This part carries an optical encoder's detector on the back of a motor. Datum: the motor bracket's rear face on the shaft axis, z rearward, y up.

Round the shaft the bracket has a lip, 23 bore, 29.5 outside, 2 high. It has a 2 mm hole at (0, 19) and M2.5 threads at ±(18.5, 7.5) for this part. Two more at ±(-19, 8) take long screws that pass through it to hold a dust ring.

The detector board lies at z = 4.5, below y = -10.5, held by two tapping 2 × 5 screws at (±10.5, -16.5). It is 1 mm thick. Solder tails hang 1.3 below it along y = -20.3, over 11 mm. The dust ring also stands at z = 4.5: 48.7 across at its foot, with a flat at y = 19.9, and tapering out to 49 at its rear end. A 15 mm shim and a 14 mm hub turn in the middle.

A glass disc runs 0.2 from the detector, so height matters. Everything must fit inside a 52.4 mm circle. It reaches 80 °C; 20,000 a year.

Height is what counts here. In PPS-GF40, 4.5 mm grows about 4.5 × 45e-6 × 60 = 0.012 mm across the fibres on warming to 80 °C, which is little against a 0.2 mm gap. It moulds in an open-and-shut tool.

A 2 mm floor sits on columns 2.5 mm high, so the floor clears the bracket's lip by 0.5 and the screws clamp straight through plastic to metal. A ring under the floor, 22.8 across, drops into the lip and centres the base. A 1.7 mm peg at (0, 19) clocks it.

The outline is 51.5 mm with a flat at y = 21.5. Its rim stands 1.2 above the floor and locates the dust ring. The middle opening is 16.5 mm, which clears shim and hub. A 13 × 3 window keeps the solder tails off the floor. The board's screws cut into 1.6 mm holes that run the full 4.5 mm through floor and columns.

CAD program (CadQuery, mm):

```python
"""Encoder base."""

import math

import cadquery as cq

M25_CLEAR = 2.9
ST2 = 2
ST2_PILOT = 1.6
LIP_D = 23
BASE_D, BASE_FLAT, BASE_WALL, FLOOR_Z, FLOOR_T, BASE_LIP = 51.5, 21.5, 1.5, 2.5, 2, 1.2
BASE_PILOT_L, BASE_PILOT_PLAY, BASE_PILOT_WALL, BASE_BORE = 1.6, 0.2, 1.4, 16.5
BASE_PEG_AT = (0, 19)
BASE_PEG_D = 1.7
BASE_PEG_L = 1.5
BASE_SCREWS, RING_SCREWS = [(18.5, 7.5), (-18.5, -7.5)], [(-19, 8), (19, -8)]
COLUMN_D = 5.5
RING_D = 49
RING_FLAT = 20
SENSOR_SCREWS = [(-10.5, -16.5), (10.5, -16.5)]
HEADER_Y = -20.3
TAIL_WINDOW = (13, 3)  # through the base's floor, for the header's tails and their solder


def flatted(diameter, flat, z=0):
    """A circle with a flat on top, which clocks the dust ring."""
    radius = diameter / 2
    x = math.sqrt(radius**2 - flat**2)
    return (
        cq.Workplane("XY", origin=(0, 0, z))
        .moveTo(-x, flat)
        .threePointArc((0, -radius), (x, flat))
        .close()
    )


def tube(outside, bore, length, z=0):
    return cq.Workplane("XY", origin=(0, 0, z)).circle(outside / 2).circle(bore / 2).extrude(length)


top = FLOOR_Z + FLOOR_T
base = (
    flatted(BASE_D, BASE_FLAT)
    .extrude(top + BASE_LIP, taper=0.5)
    .cut(flatted(BASE_D - 2 * BASE_WALL, BASE_FLAT - BASE_WALL).extrude(FLOOR_Z, taper=1))
    .cut(flatted(RING_D, RING_FLAT, top).extrude(BASE_LIP))
)

# mounts under the floor, the pilot in the bracket's lip and a peg that clocks it
columns = cq.Workplane("XY").pushPoints(BASE_SCREWS + RING_SCREWS).circle(COLUMN_D / 2).extrude(FLOOR_Z)
posts = cq.Workplane("XY").pushPoints(SENSOR_SCREWS + [BASE_PEG_AT]).circle(ST2).extrude(FLOOR_Z)
pilot_d = LIP_D - BASE_PILOT_PLAY
pilot = (
    tube(pilot_d, pilot_d - 2 * BASE_PILOT_WALL, BASE_PILOT_L, FLOOR_Z - BASE_PILOT_L)
    .faces("<Z")
    .chamfer(0.3)
)
peg = (
    cq.Workplane("XY", origin=(*BASE_PEG_AT, -BASE_PEG_L))
    .circle(BASE_PEG_D / 2)
    .extrude(BASE_PEG_L)
    .faces("<Z")
    .chamfer(0.3)
)
base = base.union(columns).union(posts).union(pilot).union(peg)

# the hub's way, and a window under the header's solder joints
draft = FLOOR_T * math.tan(math.radians(1))  # both are wider at the floor's underside
hub_way = (
    cq.Workplane("XY", origin=(0, 0, FLOOR_Z))
    .circle(BASE_BORE / 2 + draft)
    .extrude(FLOOR_T, taper=1)
)
window_outline = (
    cq.Sketch()
    .rect(TAIL_WINDOW[0] + 2 * draft, TAIL_WINDOW[1] + 2 * draft)
    .vertices()
    .fillet(0.8 + draft)
)
window = (
    cq.Workplane("XY", origin=(0, HEADER_Y, FLOOR_Z))
    .placeSketch(window_outline)
    .extrude(FLOOR_T, taper=1)
)
base = base.cut(hub_way).cut(window)

above = cq.Workplane("XY", origin=(0, 0, top + BASE_LIP))
base = base.copyWorkplane(above).pushPoints(BASE_SCREWS + RING_SCREWS).hole(M25_CLEAR)
base = base.copyWorkplane(above).pushPoints(SENSOR_SCREWS).hole(ST2_PILOT)

result = base
```
